A robot's rod pivots on a steel ball inside a closed, greased socket. This part is the bearing on the socket's closed side, and it is replaced when worn. We need 4,800 a year plus spares.

Heights are from the ball's centre, negative toward the closed end:

- Ball: 19.96 mm, hardened and ground, in a 20 mm spherical seat.
- Pocket: flat floor at −10 mm, 23.2 mm bore from there up to −7 mm, then a 26 mm bore that is threaded for the retainer.
- A second bearing ring covers the ball from 0 to +3.3 mm. A screwed retainer presses it on to this part's face at 0. The retainer's own 23.2 mm bore surrounds both rings, from −3.5 mm up.
- The ball's pole has a 6 mm hexagon socket facing the closed end. The ball tilts up to 41° any way, and the socket must not scrape the bearing surface.
- Load: up to 1,440 N across the axis, shared with the second ring.
- Nothing but the rod's load may press on the ball.

I turn the liner from acetal rod, which runs well on greased steel and costs little to replace.

The spherical seat starts at the equator and stops 4.8 mm below it. The hexagon's corners lie 20.3° off the ball's pole, so at 41° of tilt they reach 61.3°, which is just where the seat ends. Below that edge the bore is a plain 17.5 mm cylinder, and the space holds grease. With the second ring the seat shows 157 mm² across the rod, so 1,440 N makes 9 MPa.

The liner is 10.04 mm high in a 10 mm pocket. That 0.04 mm of nip makes sure the retainer clamps ring to ring and liner to floor, while the ball keeps its own 0.04 mm of clearance. The outside is 23.2 mm to fit the retainer's bore, which centres both rings. It is eased to 23.0 mm over the lowest 3.5 mm, so that the foot drops into the pocket with 0.2 mm of play and leaves the centring to the retainer.

CAD program (build123d, mm):

```python
"""Socket liner."""

import math
from build123d import *

def on_ball(radius, z):
    return math.sqrt(radius ** 2 - z ** 2), z


def steps(start, *lengths, inside=False, edge=0.5):
    """One side of a turned piece as (radius, z) corners, from (diameter, up to z) lengths. Corners that stand out get a lead-in chamfer."""
    way, corners = (-1 if inside else 1), []
    for i, (d, end) in enumerate(lengths):
        r = d / 2
        rise = [way * (d - lengths[j][0]) / 2 if 0 <= j < len(lengths) else edge for j in (i - 1, i + 1)]
        first, last = (min(edge, max(h, 0)) for h in rise)
        corners += [(r - way * first, start), (r, start + first), (r, end - last), (r - way * last, end)]
        start = end
    return [p for p, q in zip(corners, [None] + corners) if q is None or math.dist(p, q) > 1e-6]


BALL_R = 10
SEAT_D = 23.2
CUP_FLOOR = -10
CUP_FOOT = -6.5
CUP_NIP = 0.04
CUP_Z = (CUP_FLOOR - CUP_NIP, 0)
CUP_EDGE = on_ball(BALL_R, -4.8)  # the ball's socket stays inside this edge at full tilt, and the room behind it holds the grease
LINER = steps(CUP_Z[0], (SEAT_D - 0.2, CUP_FOOT), (SEAT_D, CUP_Z[1]), edge=0.3), [(CUP_EDGE[0], CUP_Z[0]), CUP_EDGE, (BALL_R, CUP_Z[1], BALL_R)]


def side_edges(corners):
    """Lines through (radius, z) corners; a third number is the radius of the arc that leads to a corner."""
    for a, b in zip(corners, corners[1:]):
        RadiusArc(a[:2], b[:2], -b[2]) if len(b) > 2 else Line(a[:2], b[:2])


def revolved(outside, inside=None):
    """A solid of revolution about z: one closed outline, or an outside and an inside that both run upward."""
    with BuildPart() as part:
        with BuildSketch(Plane.XZ):
            with BuildLine():
                side_edges(outside)
                if inside is None:
                    ends = [(outside[0], outside[-1])]
                else:
                    inside = inside or [(0, outside[0][1]), (0, outside[-1][1])]
                    side_edges(inside)
                    ends = [(outside[0], inside[0]), (outside[-1], inside[-1])]
                for a, b in ends:
                    if a[:2] != b[:2]:
                        Line(a[:2], b[:2])
            make_face()
        revolve(axis=Axis.Z)
    return part.part


result = revolved(*LINER)
```
